Design the clockwise propeller (seen from above) for a toy quadcopter. Datum: the top of its drive shaft's head, z up.

- The head is a hexagon, 3.0 mm across flats and 4.4 mm high, with an M1.6 thread 2.6 mm deep on its axis.
- The screw is M1.6 x 3 with a head 3.2 mm across and 1.3 mm high. It must not stand proud.
- A fixed collar, 6.1 mm inside and 8.2 mm outside, surrounds the shaft up to z -2.6. A bearing tube ends at z -4.6.
- Beyond the collar, stay above z -3.5.
- The next rotor's axis is 84 mm away and has an equal disc.
- Two of the car's four rotors turn anticlockwise. Their propeller is this one's mirror image and fits the same head.

It must lift 0.36 N at 12,800 rpm on 3.0 mN m. It will hit furniture and fingers, and users replace it themselves. 200,000 a year.

Hitting things is part of this piece's life, so I mould it in PP, which bends and recovers.

Two blades make it 80 mm across, which leaves 4 mm to the next disc. The chord is 12 mm at 10 mm radius, pitched at 22°, and falls to about 7 mm and 14° at the tip, where the air meets the blade faster. The blades are about 1 mm thick with edges of at least 0.7 mm, so that the plastic fills them.

The hub is 5.5 mm across and runs inside the collar with about 0.36 mm of clearance. Its hexagon socket is 3.1 mm across flats and opens slightly toward the mouth, so the propeller drops on by hand and the screw carries no torque. A 0.9 mm web takes the screw, which leaves 2.1 mm of thread engaged. The head sits in a 1.7 mm recess.

The anticlockwise propeller fits the same head, but would push down on this rotor and tip the car over at take-off. To tell them apart, each blade has a raised letter A on its upper face at 12.5 mm radius, 3 mm high and 0.2 mm proud. A mirrored A is still an A, so I ask the designer of the anticlockwise one for a B of the same size in its place. The instructions must show which corners take which.

The model, in FreeCAD:

```python
"""Propeller A, the clockwise one. The brief's datum, the top of the shaft's head, lies at z 45.4 here."""

import math
import FreeCAD as App
import Part
from FreeCAD import Vector

DRAFT = 0.7
PLAY = 0.2
SHAFT_HEX = 3
SHAFT_TOP = 45.4
PROP_R, HUB_D, HUB_Z, HUB_TOP, HUB_WEB, HUB_RECESS_D = 40, 5.5, 41.4, 48, 0.9, 3.6
BLADE = [(0, 3.2, 47.3, -3.2, 47.3, 0.45, 1.2), (3.6, 3, 47.6, -3.9, 46.4, 0.5, 1.1), (10.4, 2.8, 47.6, -8.3, 43.1, 1.0, 0.9), (41, 2.6, 47, -4.2, 45.3, 0.45, 0.8)]  # edges thick enough to fill
MARK_R, MARK_RISE = 12.5, 0.2
MARK = [(-1.5, -1.3), (-1.5, -0.75), (-0.8, -0.52), (-0.8, 0.52), (-1.5, 0.75), (-1.5, 1.3), (1.5, 0.3), (1.5, -0.3)]  # a letter A, its top toward the blade's tip
MARK_EYE = [(-0.3, -0.35), (-0.3, 0.35), (0.75, 0)]


def tan(angle):
    return math.tan(math.radians(angle))


def inset(points, by):
    """A polygon with each side moved inward."""
    turn = math.copysign(1, sum(a[0] * b[1] - a[1] * b[0] for a, b in zip(points, [*points[1:], points[0]])))
    out = []
    for k, p in enumerate(points):
        before, after = points[k - 1], points[(k + 1) % len(points)]
        u = Vector(p[0] - before[0], p[1] - before[1], 0).normalize()
        v = Vector(after[0] - p[0], after[1] - p[1], 0).normalize()
        move = turn * by / (1 + u.dot(v))
        out.append((p[0] - (u.y + v.y) * move, p[1] + (u.x + v.x) * move))
    return out


def prism(points, z0, z1, draft=DRAFT):
    """A polygon drawn at z0 that narrows toward z1."""
    wires = []
    for z, by in ((z0, 0), (z1, abs(z1 - z0) * tan(draft))):
        corners = [Vector(x, y, z) for x, y in inset(points, by)]
        wires.append(Part.makePolygon(corners + corners[:1]))
    return Part.makeLoft(wires, True, True)


def bezier(*poles):
    curve = Part.BezierCurve()
    curve.setPoles(list(poles))
    return curve.toShape()


def blade_section(row, hand):
    r, y0, z0, y1, z1, camber, t = row
    lead, trail = Vector(r, hand * y0, z0), Vector(r, hand * y1, z1)
    middle = (lead + trail) * 0.5
    under = [lead - Vector(0, 0, t - 0.1), middle + Vector(0, 0, 2 * camber - t - 0.3), trail - Vector(0, 0, t - 0.1)]
    return Part.Wire([
        bezier(lead, middle + Vector(0, 0, 2 * camber), trail),
        Part.makeLine(trail, under[2]),
        bezier(*under[::-1]),
        Part.makeLine(under[0], lead),
    ])


def hexagon(flats):
    return [(flats / math.sqrt(3) * math.cos(k * math.pi / 3), flats / math.sqrt(3) * math.sin(k * math.pi / 3)) for k in range(6)]


def pair(shape):
    """A shape and its copy half a turn round the shaft."""
    return [shape, shape.rotated(Vector(0, 0, 0), Vector(0, 0, 1), 180)]


hand = -1

tip_curve = bezier(*[Vector(x, hand * y, 40) for x, y in ((PROP_R - 3, 3), (PROP_R - 0.6, 2.6), (PROP_R - 0.6, -1), (PROP_R - 0.2, -5))])
tip_sides = Part.makePolygon([Vector(x, hand * y, 40) for x, y in ((PROP_R - 0.2, -5), (PROP_R + 3, -5), (PROP_R + 3, 3), (PROP_R - 3, 3))])
tip = Part.Face(Part.Wire([tip_curve] + tip_sides.Edges)).extrude(Vector(0, 0, 10))
blade = Part.makeLoft([blade_section(row, hand) for row in BLADE], True, True).cut(tip)
letter = prism(MARK, 45, 48).cut(prism(MARK_EYE, 45, 48, -DRAFT)).translated(Vector(MARK_R, 0, 0))
mark = blade.translated(Vector(0, 0, MARK_RISE)).common(letter)  # follows the blade's upper face

hub_h = HUB_TOP - HUB_Z
prop = Part.makeCone(HUB_D / 2, HUB_D / 2 - hub_h * tan(DRAFT), hub_h, Vector(0, 0, HUB_TOP), Vector(0, 0, -1))
prop = prop.fuse(pair(blade)).removeSplitter()
prop = prop.fuse(pair(mark)).removeSplitter()  # tells it from the anticlockwise propeller, which is to get a B
prop = prop.cut(prism(hexagon(SHAFT_HEX + PLAY / 2), SHAFT_TOP, HUB_Z, -0.5))  # keyed on the shaft's head
recess_z = SHAFT_TOP + HUB_WEB
prop = prop.cut(Part.makeCylinder(0.9, hub_h + 2, Vector(0, 0, HUB_Z - 1)))
prop = prop.cut(Part.makeCylinder(HUB_RECESS_D / 2, HUB_TOP - recess_z + 1, Vector(0, 0, recess_z)))

result = prop
Part.show(result)
```
